A scrubbing roller is driven at one end; this part carries the other. The roller is changed by hand: the end plate with this part comes off, and is pushed back on blind.

From the outer face of the outer bearing, inward:
- 0 to 16 mm: two ball bearings, bore 10, whose inner rings turn with the part. It must not slide out of them either way.
- 17 to 21 mm: a lip seal for a 14 mm shaft.
- From 23 mm: the roller's round socket, bore 10, opened to 13 at its mouth, with its floor at 42. The roller may shift 1 mm each way.

Outward of the bearings there are 8 mm of room under a cap.

It runs at 1,300 rpm in dirty water and detergent, with up to 100 N sideways from the roller. 2,000 a year.

A stepped round part in dirty water means turning from stainless bar; 303 cuts well and is passivated afterwards.

The journal is 10.01 mm, a light press in the bearings. Next to it a 14 mm collar, 6 mm long, does two jobs: it is the shoulder for the inner ring, and the seal's lip runs on it. At the outer end a groove, 1.1 mm wide and 8 mm across, takes a clip, so the part is held both ways.

The collar's inner edge, at 22 mm, has a smooth radius of 0.8 mm, because the seal has to be pushed on over it from the thinner nose. A sharp edge would cut the lip and let dirty water into the bearings. The radius begins at 21.2 mm and the seal ends at 21, which leaves the collar at its full 14 mm under the whole seal.

The nose is 9.9 mm, free in the 10 mm socket. Its last 7 mm taper to 4 mm, and that point finds the socket when the end plate is pushed on blind. It ends at 40 mm, so 1 mm is left even when the roller shifts toward it.

With 100 N on the nose, the step behind it sees under 12 MPa. The overhang matters more to the bearings: the inner one carries about 320 N.

The part in FreeCAD (millimetres):

```python
"""Idler spindle."""

import FreeCAD as App
import Part
from FreeCAD import Vector

BEARING_BORE = 10
BEARING_W = 8
SEAT_L = 2 * BEARING_W
DOG_D = 14
DOG_L = 26
DOG_FLAT_L = 20
IDLER_D = 10
IDLER_L = 18
IDLER_TIP = 4
IDLER_TAPER = 7
IDLER_END = 4
COLLAR_R = 0.8  # the seal's lip is pushed on over this edge

DOG_END = SEAT_L + DOG_L
COLLAR_END = DOG_END - DOG_FLAT_L
JOURNAL_D = BEARING_BORE + 0.01  # m5
IDLER_GROOVE_D, IDLER_GROOVE_W = 8, 1.1  # for DIN 6799 8


def spindle():
    """A journal for two bearings from z = 0 up to the head."""
    tail = Part.makeCone(9 / 2, JOURNAL_D / 2, 0.5, Vector(0, 0, -IDLER_END))
    journal = Part.makeCylinder(JOURNAL_D / 2, SEAT_L + IDLER_END - 0.5, Vector(0, 0, 0.5 - IDLER_END))

    collar = Part.makeCylinder(DOG_D / 2, COLLAR_END - SEAT_L, Vector(0, 0, SEAT_L))
    rim = [e for e in collar.Edges if e.BoundBox.ZMin > COLLAR_END - 0.01]
    collar = collar.makeFillet(COLLAR_R, rim)

    nose_r = (IDLER_D - 0.1) / 2
    nose = Part.makeCylinder(nose_r, IDLER_L - IDLER_TAPER, Vector(0, 0, COLLAR_END))
    tip = Part.makeCone(nose_r, IDLER_TIP / 2, IDLER_TAPER, Vector(0, 0, COLLAR_END + IDLER_L - IDLER_TAPER))
    return tail.multiFuse([journal, collar, nose, tip]).removeSplitter()


def ring(bore, d, length):
    """A plain ring from z = 0 up; here it cuts the clip's groove."""
    return Part.makeCylinder(d / 2, length).cut(Part.makeCylinder(bore / 2, length))


groove = ring(IDLER_GROOVE_D, DOG_D, IDLER_GROOVE_W).translated(Vector(0, 0, -IDLER_GROOVE_W))

result = spindle().cut(groove)
Part.show(result)
```
